The front cover of a battery alarm, 60 a year. It carries the electronics and comes off about twice a year for a new battery. Datum: the cover's centre, y upward.

1. The box is 60 x 96 mm, with M3 threads at (±25, ±43).
2. A circuit board of 48 x 36 mm, 1.6 mm thick and centred at (0, 19), hangs behind the cover on two 2.9 x 9.5 tapping screws at (±19, 7).
3. Two 5 mm lamps on the board, at (11, 31) and (11, 16), must be seen from the side as well. Their tips stand 12.6 mm above the board.
4. A siren with an M28 thread and ring nut, 34 mm across, sits at (0, -24).
5. The battery lies loose in a cradle on the box's floor, 26.5 x 51.5 mm, centred at (-12, -12). Its top is 23.5 mm behind the cover, and it must not jump out when the lifter is knocked.

Sixty a year does not justify a mould, and the cover needs pillars and a rib on its back, so I print it in PETG, face down. The back's features then grow upward without supports.

The plate is 3 mm thick, with its front edge chamfered by 0.8 mm. Two 7 mm pillars hold the board 7 mm behind it, which lets the lamps stand 2.6 mm out of the front, visible from the side. The 2.3 mm pilot holes run 1.5 mm into the plate and stop there, so the screws get 8.5 mm of depth and the front stays closed.

A rib of 16 x 4 mm reaches back 23.1 mm and ends 0.4 mm short of the battery, which keeps it in its cradle. It stands at y = -2, 3 mm clear of the siren's nut and 1 mm clear of the board's lower edge. The siren's hole is 28.6 mm, the lamps' 5.6 mm and the lid screws' 3.4 mm.

The part in CadQuery (millimetres):

```python
"""Alarm lid."""

import cadquery as cq

SIDES = (-1, 1)
M3_CLEAR = 3.4
M28_CLEAR = 28.6
ALARM_W = 60
ALARM_H = 96
ALARM_D = 44
ALARM_FLOOR = 3
ALARM_LID = 3
ALARM_R = 4
ALARM_PILOT = 2.3
ALARM_POSTS = [(s * 25, t * 43) for s in SIDES for t in SIDES]
BATTERY_AT = (-12, -12)
BATTERY_D = 17.5
BOARD_AT = (0, 19)
BOARD_GAP = 7
BOARD_HOLES = [(-19, -12), (19, -12)]
LAMPS, LAMP_D = [(11, 31), (11, 16)], 5
SIREN_AT = (0, -24)
BOARD_FIXINGS = [(BOARD_AT[0] + x, BOARD_AT[1] + y) for x, y in BOARD_HOLES]

lid = (
    cq.Workplane("XY")
    .rect(ALARM_W, ALARM_H)
    .extrude(ALARM_LID)
    .edges("|Z")
    .fillet(ALARM_R)
    .faces(">Z")
    .edges()
    .chamfer(0.8)
)
bosses = cq.Workplane("XY").pushPoints(BOARD_FIXINGS).circle(3.5).extrude(-BOARD_GAP)
# a rib keeps the battery in its cradle
rib = (
    cq.Workplane("XY")
    .center(BATTERY_AT[0], BATTERY_AT[1] + 10)
    .rect(16, 4)
    .extrude(-(ALARM_D - ALARM_FLOOR - BATTERY_D - 0.4))
)
pilots = (
    cq.Workplane("XY", origin=(0, 0, ALARM_LID / 2))
    .pushPoints(BOARD_FIXINGS)
    .circle(ALARM_PILOT / 2)
    .extrude(-(BOARD_GAP + ALARM_LID / 2))
)
posts = cq.Workplane("XY").pushPoints(ALARM_POSTS).circle(M3_CLEAR / 2).extrude(ALARM_LID)
lamps = cq.Workplane("XY").pushPoints(LAMPS).circle(LAMP_D / 2 + 0.3).extrude(ALARM_LID)
siren = cq.Workplane("XY").center(*SIREN_AT).circle(M28_CLEAR / 2).extrude(ALARM_LID)

result = lid.union(bosses).union(rib).cut(pilots).cut(posts).cut(lamps).cut(siren)
```
